Every wheel of a tracked robot turns on two sealed 6003 bearings on a fixed axle. One end screw clamps both inner rings. This part passes the clamping force from one ring to the other.

- Axle: 17 mm, sliding fit in the rings.
- Inner rings: 17 mm bore, about 22.8 mm outside; their facing sides are 44 mm apart.
- The wheel's shoulders between the outer rings are 43.8 mm apart, and no clamping force may pass through the balls.
- The narrowest wheel bore round the part is 24 mm, and it turns.
- Clamping force: about 18 kN from an M10 screw.
- Greased, but water may get in.
- Fourteen to a robot, 1,680 a year.

Length is what matters: at 44 mm the part is 0.2 mm longer than the distance between the wheel's shoulders, so the screw tightens against steel and leaves the balls free.

It is a plain sleeve turned from C45 tube, with both ends faced square. The bore is 17.3 mm, which slides over the axle without locating on it. The outside is 22 mm: it stays on the inner rings' faces and leaves 1 mm all round in the narrowest wheel.

All edges have 0.3 mm chamfers, so no burr holds a ring off its seat. The end faces then keep about 108 mm², and 18 kN presses on them with 167 MPa, which C45 bears. Zinc plating protects the outside; the fitting faces are masked to keep the length.

The part in CadQuery (millimetres):

```python
"""Bearing spacer."""

import cadquery as cq

WHEEL_SPAN = 64
AXLE_D = 17

# the axle's end screw clamps both inner rings through it, so that no force goes through the balls
length = WHEEL_SPAN - 20
lead_in = 0.3

result = (
    cq.Workplane("XY")
    .circle(22 / 2)
    .circle((AXLE_D + 0.3) / 2)
    .extrude(length)
    .edges("%CIRCLE")
    .chamfer(lead_in)
)
```
